Chips fall on the guide rails of a robot's floor track. This part shields one rail over one bed module, while the carriage runs beneath it. Widths are from the track's centre line, heights from the floor.

- Beam: outer face at 447 mm, with M6 threads at 186 mm height, in the module's middle and 900 mm to each side.
- Modules repeat every 2,111 mm.
- Rail: centred at 378 mm, 45 mm wide.
- Carriage: its plate reaches out to 425 mm, and screw heads on it reach 342 mm height. Above the guard, an upper plate passes at 366 mm. The two are joined inside 285 mm. On one side a gearbox stands on the lower plate; below 450 mm height it reaches out to 318 mm.
- A joint flange stands out from the beam up to 164 mm height.
- No load but its own weight and chips.
- 2,400 a year.

The shield must reach over the rail through a slot 24 mm high between moving plates. A single angle does this: 2 mm S235, laser cut, bent once and powder coated.

The upright lies on the beam's outer face and starts at 170 mm, 6 mm above the joint flange. The top leg lies between 349 and 351 mm, which leaves 7 mm to the screw heads below and 15 mm to the plate above. It ends at 338 mm from the centre line. That covers the whole rail and still leaves 53 mm to the carriage's middle, and 20 mm to the gearbox.

Only three screws hold it, all from outside, so a fitter can take it off with the carriage in place. The leg, 111 mm wide, sags less than 0.2 mm under its own weight. The length is 1 mm short of the module, and its outer edges are broken by 0.3 mm.

CAD program (CadQuery, mm):

```python
"""Rail guard."""

import math
import cadquery as cq

EDGE_BREAK = 0.3
RACK_MODULE = 4
RACK_TEETH = 168
RACK_PITCH = math.pi * RACK_MODULE
BAY = RACK_TEETH * RACK_PITCH
TIE_TOP = 54
BEAM = 160
BEAM_X = 367
BEAM_TOP = TIE_TOP + BEAM
GUARD_TOP, GUARD_EDGE = 351, 338

GUARD_YS = [-900, 0, 900]
GUARD_SCREW_Z = BEAM_TOP - 28


def folded(corners, thickness, length):
    """A folded section along y, from the corners (x, z) of its mid-line; the inner radius is one thickness, and the cut edges are broken."""
    (_, foot), (x, z), (edge, _) = corners
    t = thickness / 2
    inner, outer = thickness, 2 * thickness
    part = (
        cq.Workplane("XZ")
        .moveTo(x + t, foot)
        .lineTo(x + t, z + t - outer)
        .tangentArcPoint((-outer, outer))
        .lineTo(edge, z + t)
        .lineTo(edge, z - t)
        .lineTo(x - t - inner, z - t)
        .tangentArcPoint((inner, -inner))
        .lineTo(x - t, foot)
        .close()
        .extrude(length / 2, both=True)
    )
    return (
        part.faces("<Y or >Y or <X or <Z")
        .edges()
        .filter(lambda e: not math.isclose(e.Length(), thickness, abs_tol=0.01))
        .chamfer(EDGE_BREAK)
    )


GUARD = [(BEAM_X + BEAM / 2 + 1, GUARD_SCREW_Z - 16), (BEAM_X + BEAM / 2 + 1, GUARD_TOP - 1), (GUARD_EDGE, GUARD_TOP - 1)]

screw_holes = (
    cq.Workplane("YZ", origin=(GUARD[0][0] - 2, 0, GUARD_SCREW_Z))
    .pushPoints([(y, 0) for y in GUARD_YS])
    .circle(7 / 2)
    .extrude(4)
)

result = folded(GUARD, 2, BAY - 1).cut(screw_holes)
```
